Blue LEDs behind a white, slightly translucent robot face would make the whole face glow, so a part is needed that confines their light to two eyes and also holds the eyes in place. Measured from the head's centre, two screw bosses end 33 mm ahead, at 7.5 to each side and 2 up, and the LED board's face lies 27 ahead with holes on the same axes. The eyes are chevron-shaped pipes 18 wide and 10 high, centred 21 to each side with their crowns about 7 up, and carry flanges 1.0 wider all round whose front faces lie 31.5 ahead, with two feet on each that reach back to the board; the part sees only screw clamping indoors, at 100,000 a year.

Blocking light is the first job, so the material is black ABS. Moulding forms the plate, walls and openings together, in one straight pull.

The part is a shallow tray, 66 x 16 and 6 deep, which exactly fills the gap between bosses and board. Its open side faces the board, so the rim closes round the LEDs. The walls are 1.2 thick, with 1° of draft, and enclose both eye flanges.

The front plate is 1.5 thick, which puts its rear face where the flanges rest. Its two chevron openings follow the pipes with 0.2 of play a side: enough to slide the eyes in from behind, too little to let the flanges through. The board bears on the eyes' feet, so they can't slip back.

Two posts with 2.4 holes stand on the screw axes and reach the board. The screws pass through board and posts into the head's bosses, so they clamp solid plastic and don't bend the plate or the board.

The part in FreeCAD (millimetres):

```python
"""Eye mask."""

import FreeCAD as App
import Part
from FreeCAD import Vector
import math

LEFT = 1
RIGHT = -1
RIB = 1.2
DRAFT = 1.0
RIB_DRAFT = 0.6  # on the screw holes and eye openings
FIT = 0.2
SCREW_HOLE_D = 2.4
BOSS_D = 4.0
HEAD_DEEP = 50.0
EYE_X = 21.0
EYE_Z = 5.3
EYE_SPREAD = 7.2
EYE_DROP = 6.4
EYE_STROKE = 3.6
MASK_Y, MASK_DEEP, MASK_PLATE, MASK_SIZE, MASK_Z = -33.0, 6.0, 1.5, (66.0, 16.0), 2.0
EYE_SCREW_X = 7.5


def post(at, y0, y1, d, draft=RIB_DRAFT):
    """A round post or core pin along y: d across at its tip y0, growing toward its root y1."""
    grown = d / 2 + abs(y1 - y0) * math.tan(math.radians(draft))
    return Part.makeCone(d / 2, grown, abs(y1 - y0), Vector(at[0], y0, at[1]), Vector(0, y1 - y0, 0))


def arc_wire(arcs, y):
    """A closed wire at y: arcs of (x, z, radius, start angle, end angle), joined by straight lines."""
    curves = []
    for x, z, r, start, end in arcs:
        curves.append([
            Vector(x + r * math.cos(math.radians(a)), y, z + r * math.sin(math.radians(a)))
            for a in (start, (start + end) / 2, end)
        ])
    edges = []
    for i, points in enumerate(curves):
        following = curves[(i + 1) % len(curves)]
        edges.append(Part.Arc(*points).toShape())
        edges.append(Part.LineSegment(points[2], following[0]).toShape())
    return Part.Wire(edges)


def drafted(outline, y0, y1, grow=0.0, draft=RIB_DRAFT):
    """outline(grow) at y0, widening by the draft toward y1."""
    more = abs(y1 - y0) * math.tan(math.radians(draft))
    return Part.makeLoft([arc_wire(outline(g), y) for y, g in ((y0, grow), (y1, grow + more))], True, True)


def chevron(side, x=EYE_X):
    """The outline of an eye."""
    def outline(grow):
        slope = math.atan2(EYE_DROP, EYE_SPREAD)
        a = math.degrees(slope)
        r = EYE_STROKE / 2 + grow
        mid = side * x
        low = EYE_Z - EYE_DROP
        inner = EYE_Z - (EYE_STROKE / 2 + 1.6) / math.cos(slope)
        return [
            (mid + EYE_SPREAD, low, r, -90 - a, 90 - a),
            (mid, EYE_Z, r, 90 - a, 90 + a),
            (mid - EYE_SPREAD, low, r, 90 + a, 270 + a),
            (mid, inner, 1.6 - grow, 90 + a, 90 - a),
        ]
    return outline


def eye_pipe(side, grow):
    """An eye's light pipe or, grown, its opening: from just ahead of the head back to the flange."""
    return drafted(chevron(side), -HEAD_DEEP - 1, MASK_Y + MASK_PLATE, grow - 0.05)


def mask_outline(grow):
    corner = 3.0
    x = MASK_SIZE[0] / 2 - corner
    z = MASK_SIZE[1] / 2 - corner
    r = corner + grow
    return [
        (x, MASK_Z + z, r, 0, 90),
        (-x, MASK_Z + z, r, 90, 180),
        (-x, MASK_Z - z, r, 180, 270),
        (x, MASK_Z - z, r, 270, 360),
    ]


def mask_openings():
    return [hole for s in (LEFT, RIGHT) for hole in (post((s * EYE_SCREW_X, MASK_Z), MASK_Y, MASK_Y + MASK_DEEP, SCREW_HOLE_D), eye_pipe(s, FIT))]


def make_eye_mask():  # keeps the light from the white shell
    back = MASK_Y + MASK_DEEP
    part = drafted(mask_outline, back, MASK_Y, 0, -DRAFT)
    part = part.cut(drafted(mask_outline, back, MASK_Y + MASK_PLATE, -RIB, -DRAFT))
    part = part.multiFuse([post((s * EYE_SCREW_X, MASK_Z), back, MASK_Y + MASK_PLATE, BOSS_D + 0.6, DRAFT) for s in (LEFT, RIGHT)])
    part = part.removeSplitter()
    for hole in mask_openings():
        part = part.cut(hole)
    return part.removeSplitter()


result = make_eye_mask()
Part.show(result)
```
